- Insulates three 600 V plug-in contacts where they pass through an earthed steel back wall into a bus duct; 8 mm clearance.
- Datum: middle contact's centre, on the wall's inner face. X runs along the duct, Y across, Z into the box.
- Contacts at Y 0 and ±34, each 16 (X) by 17.6 mm.
- Wall window: X -16 to 84, Y -57 to 57; beyond X 46 only to Y 36. The duct's open outlet starts at Z -5.5.
- Live straps, 14 x 3 mm, come from the -X side with undersides at Z 16 and end at X 8.5. The outer two shift from Y ±43 to ±34.
- The switch base ends at X -25; two ribs 6 mm wide, at Y -26.5 and 16.5, reach X -19. Two slots in its end, 6 mm wide at Y ±53 and as high as the base, run back to X -29.
- Flat covers, 1.5 mm thick, lie over it: one at Z 50, as far as X 3, and a lid let in at Z 48.5, from X -7.5 to 12.5.
- An earth strap, 13 mm wide, needs support at X 67, Y 44, Z 12; its end turns down to Z 0 at Y 34, just inside the window.
- Arc gas passes nearby; 1,500 a year.

Deep wells, strap seats and an earth support all sit around one window, so I make them one compression moulding. BMC resists heat and tracking, and 1,500 a year can carry the mould.

The body is 50 mm high with three wells, 8 mm of material between neighbours. Toward the duct it becomes a nose that passes the window and ends at Z -10. The nearest contact is 8 mm from the window's edge in a straight line, but a 4 mm wall stands between, so the path through air is longer.

The straps rest at Z 16. Their screw holes are 11 mm deep and blind, which leaves 5 mm of moulding behind them. Thin fins lap the switch base's ribs, so there is no straight gap between phases.

A bridge, 30 mm high, spans the window to a far screw and carries the ledge for the earth strap. It is hollow behind, with 4 mm walls, to cure evenly. The main walls have 0.6 degrees of draft.

CAD program (CadQuery, mm):

```python
"""Stab insulator. The brief's datum lies at X 396, Y 0, Z 0 here; the axes run the same way."""

import cadquery as cq

SHEET = 1.5
M5 = 5
PLAY = 0.3
CENTRE, PITCH = 95, 43
WALLS = (-PITCH / 2, PITCH / 2)
STAB_PITCH = 34
STAB_X = 396
DRAFT = 0.6
FOOT = 12
LINE_DECK = 16
BASE_X = (271, 371)
CHEEK_X = 367.5
CHEEK_YS = (51.5, 55.5)
CAP_Z = 50
CAP_SCREWS = ((394, -47.5), (394, 47.5))
RIB_OFF, RIB_END, BRIDGE_X, BRIDGE_Y, BRIDGE_Z = -5, 377, (409, 481), (-10, 32), 30
SILL_X, LID_X, NOSE_Z, WELL_YS = 387, 388.5, -10, ((-43.5, -22), (-14, 14), (22, 43.5))
INSULATOR_SCREWS = [(378, -64), (378, 64), (487, 3)]
LINE_SCREW_XS = (346, 382.5)
SMALL_SCREW = 3.5
LARGE_SCREW = 4.2
EARTH_X = 463
EARTH_YS = (190, 139)


def outline(points, z0, z1):
    """A drafted block through (x, y) points; it narrows from z0 toward z1."""
    return cq.Workplane("XY", origin=(0, 0, z0)).polyline(points).close().extrude(z1 - z0, taper=DRAFT)


def panel(x0, x1, y0, y1, z0, z1, radius=0):
    """A drafted rectangular block, with rounded corners if a radius is given."""
    face = cq.Sketch().rect(x1 - x0, y1 - y0)
    if radius:
        face = face.vertices().fillet(radius)
    plane = cq.Workplane("XY", origin=((x0 + x1) / 2, (y0 + y1) / 2, z0))
    return plane.placeSketch(face).extrude(z1 - z0, taper=DRAFT)


def discs(d, points, z0, z1):
    return cq.Workplane("XY", origin=(0, 0, z0)).pushPoints(points).circle(d / 2).extrude(z1 - z0, taper=DRAFT)


def screw_wells(points, top):
    heads = discs(10.5 + (top - FOOT) * 0.02, points, top, FOOT)
    return heads.union(discs(M5 + 1, points, FOOT, 0))


def pilots(d, points, top, deep):
    """For thread-cutting screws; a relief keeps the mouth from chipping."""
    holes = discs(round(0.9 * d, 1), points, top, top - deep)
    return holes.union(discs(d + PLAY, points, top, top - 1))


x0, x1, half, sill, (y0, y1) = RIB_END + 1, BRIDGE_X[0], 52, SILL_X, BRIDGE_Y
left_entry = outline(
    [(x0 - 1, 22), (sill + 1, 22), (sill + 1, 43.5), (sill - 1, 43.5), (x0 - 1, CHEEK_YS[0])], CAP_Z, LINE_DECK
)
slope = (CHEEK_YS[0] - 43.5) / (sill - x0)
right_entry = outline(
    [(x0 - 1, -CHEEK_YS[0]), (sill + 1, -43.5 + 2 * slope), (sill + 1, -22), (x0 - 1, -22)], CAP_Z, LINE_DECK
).union(panel(x0 - 1, sill + 1, -43.5, -22, CAP_Z, LINE_DECK))
ear = outline([(372, 54), (x0 + 2, 54), (x0 + 2, 50), (402, 50), (392, 70), (372, 70)], 0, FOOT)

insulator = (
    outline([(x0, -55), (392, -half), (x1, -half), (x1, half), (392, half), (x0, 55)], 0, CAP_Z)
    .union(panel(sill - 4, x1, -half + 4, half - 4, 0, NOSE_Z, 2))  # the nose enters the duct's outlet
    .union(ear.mirror("XZ", union=True))
)

# The bridge over the window, with its toothed ledges
insulator = (
    insulator.union(panel(x1 - 2, BRIDGE_X[1], y0, y1, 0, BRIDGE_Z))
    .union(discs(10, [(450, 0)], BRIDGE_Z, BRIDGE_Z + 2))
    .union(panel(426, 439, y0 - 11, y0 + 2, 0, FOOT))
    .union(panel(447, 464, y0 - 11, y0 + 2, 0, FOOT))
    .union(panel(426, 492, y0 - 4, y0 + 2, 0, FOOT))
    .union(panel(474, 492, y0 - 11, y1, 0, FOOT))
    .union(panel(437, 492, y1 - 2, y1 + 17, 0, FOOT))
    .cut(panel(BRIDGE_X[0] + 1, BRIDGE_X[1] - 4, y0 + 4, y1 - 4, 0, BRIDGE_Z - 4, 3))
    .cut(panel(EARTH_X - 7.5, EARTH_X + 7.5, y1 + 0.2, y1 + 5, FOOT, 0))
)

for well in WELL_YS:
    insulator = insulator.cut(panel(sill, STAB_X + 9.5, *well, NOSE_Z, LINE_DECK))
    insulator = insulator.cut(panel(sill, STAB_X + 9.5, *well, CAP_Z, LINE_DECK))
insulator = (
    insulator.cut(left_entry)
    .cut(right_entry)
    .cut(panel(x0 - 1, sill + 1, *WELL_YS[1], CAP_Z, LINE_DECK))
    .cut(panel(LID_X - 0.5, x1 + 1, -half - 3, half + 3, CAP_Z, CAP_Z - SHEET))
)

# Fins lap the base's ribs between the phases, and cheeks wall the outer straps off from the screws
for y in WALLS:
    insulator = insulator.union(panel(BASE_X[1] + 0.6, x0 + 2, y + RIB_OFF + 3.6, y + RIB_OFF + 7.2, 0, CAP_Z))
cheek = panel(CHEEK_X, x0 + 2, *CHEEK_YS, 0, CAP_Z)
insulator = insulator.union(cheek.mirror("XZ", union=True))

insulator = (
    insulator.cut(screw_wells(INSULATOR_SCREWS, BRIDGE_Z))
    .cut(pilots(SMALL_SCREW, [(LINE_SCREW_XS[1], k * STAB_PITCH) for k in (-1, 0, 1)], LINE_DECK, 11))
    .cut(pilots(SMALL_SCREW, CAP_SCREWS, CAP_Z - SHEET, 12))
    .cut(pilots(LARGE_SCREW, [(EARTH_X, EARTH_YS[1] - CENTRE)], FOOT, FOOT))
)

result = insulator
```
